Where a drone's tail panel meets its boom, this part joins the panel to a carbon tube that runs fore and aft. The tube is 32 mm outside and ends 94 mm behind the panel's leading edge. The panel stands square to the tube and begins 40 mm from its axis. It has a symmetrical section 206 mm long and 28.5 mm thick, with 1 mm skins, and a carbon spar of 16 mm, 40 mm behind the leading edge, that reaches 12 mm out of the panel. A rear spar inside begins 151 mm behind the leading edge. A 2.4 mm servo lead comes out of the tube and enters the panel 132 mm behind the leading edge. Air loads bring about 60 N across the panel's end. It is used on both sides, 120 a year, in rain and sun.

Two tubes cross here at right angles without meeting, inside a streamlined body. That calls for deep bores and an inner passage in one piece, so I print it in PA12 and paint it.

A round pod, 40 mm across and 224 mm long, takes the tail tube in a bore of 32.4 mm, 100 mm deep, for a long glue joint. Behind the tube's end the pod is hollowed by a cone and tapers to a 10 mm tip. From it a stub with the panel's own section grows out to the joint, and a 12 mm spigot goes on inside the skins, ending ahead of the rear spar.

Round the panel's spar the stub stays solid, with a bore 24.5 mm deep, of which the spar fills 24 mm; 60 N on 24 x 16 mm is 0.16 MPa. Behind the spar it is hollow, and an opening to the pod lets the lead through and the powder out. The section is symmetrical, so one piece serves left and right.

A PA12 print strays by some 0.3 mm, so with only 0.1 mm of play a tube could find its bore 0.2 mm too tight. Both bores and the spigot therefore have 0.4 mm, which leaves 0.1 mm in the tightest print and 0.7 mm in the loosest. Epoxy thickened with silica fills that. In the loosest bore the tail tube could tilt by 0.4 degrees, so a jig holds tube and panel square while the epoxy sets.

CAD program (build123d, mm):

```python
"""Tail foot. A pod on the tail tube, along x, with a stub along y for the panel.
The tube's axis is the x axis; x runs aft, and the panel's leading edge lies at x = 1152."""

from bisect import bisect
from math import hypot, sqrt
from build123d import *

BOND = 0.2  # glue line all round tubes and spigot; the print strays by 0.3 across them
THIN_PLY = 3
PRINT_WALL = 1.3
SKIN = 1
FLAP = ((1.6, 3), (4, 7.7), (50, 0.8))
FLAP_CHORD = FLAP[2][0]
FALSE_SPAR_X = -2  # its aft face, from the hinge line
TAIL_FOIL_HALF = ((1, 1.6), (2.5, 2.5), (5, 3.5), (10, 4.8), (20, 6.1), (30, 6.5), (40, 6.4), (50, 6), (60, 5.3), (70, 4.4), (80, 3.2), (90, 1.7), (100, 0))
TAIL_FOIL = (*((-u, -h) for u, h in TAIL_FOIL_HALF[::-1]), (0, 0), *TAIL_FOIL_HALF)
TAIL_LE = 1152
TAIL_CHORD = 206
TAIL_HINGE_X = TAIL_LE + TAIL_CHORD - FLAP_CHORD
FOOT_STUB = 40
TAIL_SPIGOT = 12
TAIL_SPAR, TAIL_LEAD_X = (1192, 16, 14), 1284  # x, outside, bore
TAIL_TUBE, TAIL_TUBE_X = (32, 29), (804, 1246)
FOOT_POD = ((1146, 18), (1156, 19.5), (1240, 19), (1300, 15), (1350, 9.5), (1370, 5))  # x, radius
MIN_Z = (Align.CENTER, Align.CENTER, Align.MIN)


def frame(origin, z_dir=(0, 0, 1), x_dir=None):
    return Plane(origin=origin, x_dir=x_dir, z_dir=z_dir).location


def blend(rows, x):
    """The other columns of rows at x, on a curve through them that never overshoots."""
    xs = [r[0] for r in rows]
    k = min(max(bisect(xs, x) - 1, 0), len(rows) - 2)
    h = xs[k + 1] - xs[k]
    t = (x - xs[k]) / h

    def rate(j, i):
        p, q = [(rows[m + 1][i] - rows[m][i]) / (xs[m + 1] - xs[m]) for m in (max(j - 1, 0), min(j, len(rows) - 2))]
        return 2 * p * q / (p + q) if p * q > 0 else 0

    return [(1 + 2 * t) * (1 - t) ** 2 * rows[k][i] + t * (1 - t) ** 2 * h * rate(k, i) + t * t * (3 - 2 * t) * rows[k + 1][i]
            + t * t * (t - 1) * h * rate(k + 1, i) for i in range(1, len(rows[0]))]


def arcs(points, count):
    """One smooth curve through the points, as count edges."""
    whole, step = Edge.make_spline(points, parameters=list(range(len(points)))), (len(points) - 1) // count
    return [Edge.make_spline(points[j:j + step + 1], [whole.derivative_at(Vector(points[m]), 1) for m in (j, j + step)], parameters=list(range(step + 1)), scale=False)
            for j in range(0, len(points) - 1, step)]


def foil_point(foil, chord, share, grow=0, thickness=1):
    """x and z on the inner face of a skin, at a share of the chord (negative below); grow moves it outward."""
    rows = [(sqrt(abs(u) / 100) * (1 if u > 0 else -1), h / 100) for u, h in foil]
    at = lambda s: (s * s * chord, blend(rows, s)[0] * chord * thickness)
    s = sqrt(abs(share)) * (1 if share > 0 else -1)
    (x, z), (x0, z0), (x1, z1) = at(s), at(max(s - 0.002, -1)), at(min(s + 0.002, 1))
    run = hypot(x1 - x0, z1 - z0)
    return x - grow * (z1 - z0) / run, z + grow * (x1 - x0) / run


def foil_line(foil, chord, end, grow=0, thickness=1, count=24):
    return [foil_point(foil, chord, end * (k / count) ** 2, grow, thickness) for k in range(count + 1)]


def foil_face(foil, chord, grow=0, end=1, thickness=1):
    """A whole section from its nose at x = 0, cut off at the share end of its chord."""
    upper, lower = (foil_line(foil, chord, way * end, grow, thickness) for way in (1, -1))
    return Face(Wire([*arcs(lower[::-1] + upper[1:], 6), Edge.make_line(upper[-1], lower[-1])]))


TAIL_CORE = TAIL_CHORD - 2 * SKIN
FALSE_SPAR_FRONT = (TAIL_HINGE_X + FALSE_SPAR_X - THIN_PLY - TAIL_LE - SKIN) / TAIL_CORE  # share of the tail's chord
SOCKET_BORE = TAIL_TUBE[0] + 2 * BOND


def tail_section(y, grow, end=1):
    return Plane.XZ.offset(-y) * Pos(TAIL_LE + SKIN, 0) * foil_face(TAIL_FOIL, TAIL_CORE, grow, end)


def tail_stub(length):
    """The stub, still solid, with a spigot for the panel's skins; stub_room and the spar's bore are cut from it later."""
    with BuildPart() as stub:
        extrude(tail_section(0, SKIN), amount=length, dir=(0, 1, 0))
        extrude(tail_section(length, -BOND, FALSE_SPAR_FRONT - 0.002), amount=TAIL_SPIGOT, dir=(0, 1, 0))
    return stub.part


def stub_room(start, end):
    with BuildPart() as room:
        extrude(tail_section(start, -PRINT_WALL - BOND, FALSE_SPAR_FRONT - 0.012), amount=end - start, dir=(0, 1, 0))
        split(bisect_by=Plane.YZ.offset(TAIL_SPAR[0] + TAIL_SPAR[1] / 2 + 2), keep=Keep.TOP)
    return room.part


with BuildPart() as foot:
    with BuildSketch():
        with BuildLine():
            Spline(*FOOT_POD[1:])
            Polyline(FOOT_POD[1], FOOT_POD[0], (FOOT_POD[0][0], 0), (FOOT_POD[-1][0], 0), FOOT_POD[-1])
        make_face()
    revolve(axis=Axis.X)
    add(Pos(0, 2, 0) * tail_stub(FOOT_STUB - 2))
    add(stub_room(FOOT_POD[1][1] + 2, FOOT_STUB + TAIL_SPIGOT), mode=Mode.SUBTRACT)
    with Locations(frame((FOOT_POD[0][0], 0, 0), (-1, 0, 0))):
        CounterSinkHole(SOCKET_BORE / 2, SOCKET_BORE / 2 + 0.6, TAIL_TUBE_X[1] - FOOT_POD[0][0], 90)
    with Locations(frame((TAIL_TUBE_X[1], 0, 0), (1, 0, 0))):
        Cone(14, 10.5, 56, align=MIN_Z, mode=Mode.SUBTRACT)
    with Locations((TAIL_LEAD_X - 10, 14, 0)):  # the servo's lead passes here
        Box(40, 28, 12, mode=Mode.SUBTRACT)
    with Locations(frame((TAIL_SPAR[0], FOOT_STUB + TAIL_SPIGOT, 0), (0, 1, 0))):
        CounterSinkHole(TAIL_SPAR[1] / 2 + BOND, TAIL_SPAR[1] / 2 + 0.6, 2 * TAIL_SPIGOT + 0.5, 90)

result = foot.part
```
